- Left wall of a granulator's cutting chamber, 40 a year. Indoors, in plastic dust.
- Datum: rotor axis; y rearward, z up, in mm.
- Bearing housing outside: spigot 500, eight M12 on 550 from 22.5 degrees.
- Legs outside: M16 at y -398, -322, 438, 514, each at z -404 and -270.
- Hopper hinge arm: M16 at (332, 245), (332, 325), (450, 245), (450, 325), (564, 325). Cylinder bracket: M16 at (-135, 331), (-62, 331).
- The hopper rests at z 351.
- An 8 mm liner lies flush inside, above the rotor.
- A screen bin's forks reach 11 mm past the inner face. The lift's 30 mm collars cross the wall at (-172, -356) and (126, -387) and swing down about (360, -412). Its 48 mm torque tube crosses at (312, -407), and its arm's 56 mm wide cheek reaches 5 mm into the wall, from 150 mm ahead of that pivot to 28 mm behind it.
- A 40 mm square motor arm runs rearward along the inner face, falling 22.5 degrees, to (822, -362). With a second arm it supports a 245 kg motor at 1,475 rpm.
- Knife force up to 6.9 kN, through two beams welded to the inner face, as are the chamber's front and rear walls.

The wall has to hold a bearing, a hopper hinge and the end of a motor base in one plane, so I make it from a single 40 mm S355 plate, which welds well. It is cut to outline and milled. The 500 H7 bore is cut after welding, in line with the opposite one.

The thickness is used from both sides. A relief 15 mm deep clears the bin's forks by 4 mm and leaves 25 mm of plate. The liner's pocket is 8 mm deep and leaves 32 mm. The M16 holes are threaded right through. An arch in the lower edge lets the lift pins swing down.

Behind the chamber the plate runs on as a tail along the motor arm. Ending at the rear edge, it would leave 225 mm of arm free; the tail cuts that to 128 mm, which stiffens the motor's seat.

The model, in CadQuery:

```python
"""Left side plate.

Drawn flat: x runs rearward and y up from the rotor's axis, z inward from the outer face.
The constants give side places as (y, z), with z from the floor, 832 below the axis.
"""

import math
import cadquery as cq


def turned(point, angle, origin=(0, 0)):
    c, s = math.cos(math.radians(angle)), math.sin(math.radians(angle))
    return (origin[0] + point[0] * c - point[1] * s, origin[1] + point[0] * s + point[1] * c)


def about(datum, points):
    return [(p[0] - datum[0], p[1] - datum[1], *p[2:]) for p in points]


def circle_of(count, diameter, start):
    return [turned((diameter / 2, 0), start + k * 360 / count) for k in range(count)]


def grid(xs, ys):
    return [(x, y) for x in xs for y in ys]


PITCH = {4: 0.7, 5: 0.8, 6: 1, 8: 1.25, 10: 1.5, 12: 1.75, 16: 2, 20: 2.5}
AXIS = (0, 832)
TILT = 22.5  # of the knife plane, front high
HALF, SIDE_T = 400, 40
FRONT_Y, REAR_Y, BOTTOM_Z, TOP_Z = -452, 614, 400, 1183
NOSE = [(-372, TOP_Z), (FRONT_Y, 1098)]
ARCH = [(-280, BOTTOM_Z), (-280, 508, 20), (195, 458, 10), (205, 468, 10), (395, 448, 10), (395, BOTTOM_Z)]  # clears the lift
RELIEF, RELIEF_DEEP = [(FRONT_Y, BOTTOM_Z), (260, BOTTOM_Z), (260, 535, 20), (-232, 550, 20), (-232, 606, 20), (FRONT_Y, 606)], 15  # for the bin's forks
SIDE_BORE = 500
SLING_D, SLING_HOLES = 36, [(-291, 1056), (338, 783)]
POST_HOLES = [(-291, 1132), (405, 898), (355, 685)]
BLIND_POST = (-400, 700)
EYE_BOLT_Y, SPARE_TAP_Y = -349, -300
SLING_COVER_SCREWS = grid((-30, 30), (0,))


def chamber(u, t):
    return turned((u, t), -TILT, AXIS)


def t_at(u, z):
    return (z - chamber(u, 0)[1]) / math.cos(math.radians(TILT))


def u_at(t, y):
    return (y - chamber(0, t)[0]) / math.cos(math.radians(TILT))


FRONT_BEAM_T = 40
FRONT_WALL_U = (-306, -266)
REAR_WALL_U = (226, 256)
WEAR_T = 8
WEAR_CORNER = 12
WEAR_U, WEAR_FOOT = (FRONT_WALL_U[1] + 2, REAR_WALL_U[0] - 2), FRONT_BEAM_T + 2
WEAR_POCKET = [(*chamber(WEAR_U[0], WEAR_FOOT), WEAR_CORNER), chamber(WEAR_U[1], WEAR_FOOT), *[chamber(u, t_at(u, TOP_Z + 30)) for u in WEAR_U[::-1]]]
WEAR_SCREWS = [(-165, 1065), (-20, 1135), (130, 1145), (280, 1145), (175, 1065), (250, 1000)]
KEEPER_U = (258, 282)
KEEPER_T = 37.5
KEEPERS = [chamber(-u, -KEEPER_T) for u in KEEPER_U]
FLANGE_CIRCLE = 550
FLANGE_SCREWS = circle_of(8, FLANGE_CIRCLE, TILT)
STAY_SCREWS = grid((-27, 27), (-19,))
LEG_Y = (-360, 476)
LEG_SCREWS = grid((-38, 38), (428, 562))
TAIL_U, TAIL_T = 770, (-70, -10)  # the left side plate runs on along its arm, which puts the motor's rocking at 35 Hz, between one and two times its speed
TAIL = [*[(*chamber(TAIL_U, t), 10) for t in TAIL_T], (*chamber(u_at(TAIL_T[1], REAR_Y), TAIL_T[1]), 10)]
# the last corner of the tail lies on the plate's rear edge
TAIL[-1] = (*chamber(u_at(TAIL_T[1], REAR_Y), TAIL_T[1]), 10)
GUARD_T = 3
STAY_TOP = TOP_Z - GUARD_T - 1
GUARD_TRAY_Z = 533
DRAIN_STAY_TOP = GUARD_TRAY_Z - GUARD_T - 1
STAY_TAPS = [(y, top + z) for top in (STAY_TOP, DRAIN_STAY_TOP) for y, z in STAY_SCREWS]
GUARD_BACK_SCREWS = grid((592,), (450, 580, 980))
HINGE_SCREWS = [*grid((332, 450), (1077, 1157)), (564, 1157)]
HINGE_SLING = (534, 1113)
BRACKET_SCREWS = [(-135, 1163), (-62, 1163)]
PIVOT, ARM_RISE, LIFT_DROP = (360, 420), 6, 41.5
CARRY_PINS = (-535, -235)


def on_arm(along, across):
    return turned((along, across), -ARM_RISE, PIVOT)


FORK_TOP = 45
SENSOR_HOLES = grid((-28, -14), (0,))
SENSOR_GAP = 2
BIN_SENSOR = (turned((12, FORK_TOP + SENSOR_GAP), -LIFT_DROP, on_arm(CARRY_PINS[0], 0)), 270 - LIFT_DROP)  # reads the bin's front fork, far from the pivot
JUNCTION_AT = (110, 338)
CIRCUITS = {"rear": 4, "door": 6, "feed": 4, "hopper": 4, "ptc": 2, "front": 4, "lock": 6, "guard": 10, "bin": 4}  # cores, from the top terminal down
GLAND_Y = {name: (k - (len(CIRCUITS) - 1) / 2) * 28 for k, name in enumerate(CIRCUITS)}
POWER_SOCKET_AT = (520, 850)
POWER_SOCKET_HOLES = grid((-22.5, 22.5), (-66, 66))
GUARD_SOCKET = (590, 372)
SOCKET_TAB_SCREWS = grid((-10, 10), (60,))
CABLE_HOLES, CABLE_HOLE_D = [chamber(285, JUNCTION_AT[1] - GLAND_Y["lock"]), chamber(-324, 58)], 18
FRAME_EARTH = (505, 660)
CLIPS = {  # on each face: the cable's place, the way to the clip's screw, and its size
    "inner": {**{f"guard {k}": (425, z, 0, 7) for k, z in enumerate((850, 730, 610), 3)}, "guard 6": (495, 505, 55, 7), "guard 7": (550, 460, 35, 7),
              **{f"bin {k}": (385, z, 180, 5) for k, z in enumerate((820, 700, 580), 3)}, "bin 6": (325, 510, 90, 5)},
    "relief": {"bin 7": (190, 522, -90, 5), "bin 8": (90, 522, -90, 5), "bin 9": (-20, 505, 90, 5)},
    "outer": {"lock 3": (260, 1055, 60, 11), "lock 4": (155, 1113, 70, 11), "lock 5": (48, 1138, 90, 11), "lock 6": (-96, 1122, 110, 11), "lock 7": (-200, 1075, 125, 11)},
    "top": {"left top": (-HALF - SIDE_T / 2, -205, -90, 16)},
}


def clip_reach(size):
    return size / 2 + 8.5


def clip_screws(face):
    return [turned((clip_reach(size), 0), angle, at) for *at, angle, size in CLIPS[face].values()]


def outline(corners):
    points = [c[:2] for c in corners]
    sketch = cq.Sketch().polygon([*points, points[0]])
    for corner in corners:
        if len(corner) > 2:
            nearest = cq.selectors.NearestToPointSelector((*corner[:2], 0))
            sketch = sketch.vertices(nearest).fillet(corner[2]).reset()
    return sketch


def level(z):
    return cq.Workplane("XY", origin=(0, 0, z))


def drill(body, plane, points, diameter, depth):
    return body.cut(plane.pushPoints(points).circle(diameter / 2).extrude(depth, combine=False))


def pierce(body, points, diameter):
    return drill(body, level(0), points, diameter, SIDE_T)


def tap(body, plane, points, size, depth):
    """A blind thread; its core hole goes three pitches deeper."""
    body = drill(body, plane, points, size, depth)
    return drill(body, plane, points, size - PITCH[size], depth + math.copysign(3 * PITCH[size], depth))


SIDE_OUTLINE = [(FRONT_Y, BOTTOM_Z), *ARCH, (REAR_Y, BOTTOM_Z), *TAIL, (REAR_Y, TOP_Z), *NOSE]

inside, outside = level(SIDE_T), level(0)
relief_floor = level(SIDE_T - RELIEF_DEEP)
top_edge = cq.Workplane("XZ", origin=(0, TOP_Z - AXIS[1], 0))

wall = outside.placeSketch(outline(about(AXIS, SIDE_OUTLINE))).extrude(SIDE_T, combine=False)
wall = pierce(wall, [(0, 0)], SIDE_BORE)
wall = wall.cut(inside.placeSketch(outline(about(AXIS, RELIEF))).extrude(-RELIEF_DEEP, combine=False))
wall = wall.cut(inside.placeSketch(outline(about(AXIS, WEAR_POCKET))).extrude(-WEAR_T, combine=False))
wall = pierce(wall, about(AXIS, [*SLING_HOLES, HINGE_SLING]), SLING_D)
wall = pierce(wall, about(AXIS, POST_HOLES), 12)
wall = pierce(wall, about(AXIS, [*[(y + dy, z) for y in LEG_Y for dy, z in LEG_SCREWS], *HINGE_SCREWS, *BRACKET_SCREWS]), 16)
wall = tap(wall, outside, [(-y, z) for y, z in FLANGE_SCREWS], 12, 20)
wall = tap(wall, level(SIDE_T - WEAR_T), about(AXIS, WEAR_SCREWS), 8, -15)
wall = tap(wall, inside, about(AXIS, KEEPERS), 6, -12)
wall = tap(wall, top_edge, [(EYE_BOLT_Y, SIDE_T / 2)], 16, 30)
wall = tap(wall, top_edge, [(clip_screws("top")[0][1], SIDE_T / 2)], 5, 10)

sensor = [turned(p, BIN_SENSOR[1], BIN_SENSOR[0]) for p in SENSOR_HOLES]
sockets = [turned(p, 0, at) for at, holes in ((POWER_SOCKET_AT, POWER_SOCKET_HOLES), (GUARD_SOCKET, SOCKET_TAB_SCREWS)) for p in holes]
covers = [turned(p, 0, at) for at in SLING_HOLES for p in SLING_COVER_SCREWS]
wall = pierce(wall, about(AXIS, CABLE_HOLES), CABLE_HOLE_D)
wall = tap(wall, outside, about(AXIS, [BLIND_POST]), 12, 25)
wall = tap(wall, outside, about(AXIS, GUARD_BACK_SCREWS), 8, 16)
wall = tap(wall, outside, about(AXIS, clip_screws("outer") + covers + STAY_TAPS), 5, 10)
wall = tap(wall, top_edge, [(SPARE_TAP_Y, SIDE_T / 2)], 8, 16)
wall = tap(wall, inside, about(AXIS, clip_screws("inner") + sockets), 5, -10)
wall = tap(wall, relief_floor, about(AXIS, clip_screws("relief")), 5, -10)
wall = tap(wall, relief_floor, about(AXIS, sensor), 4, -9)
wall = tap(wall, inside, about(AXIS, [FRAME_EARTH]), 8, -15)

result = wall
```
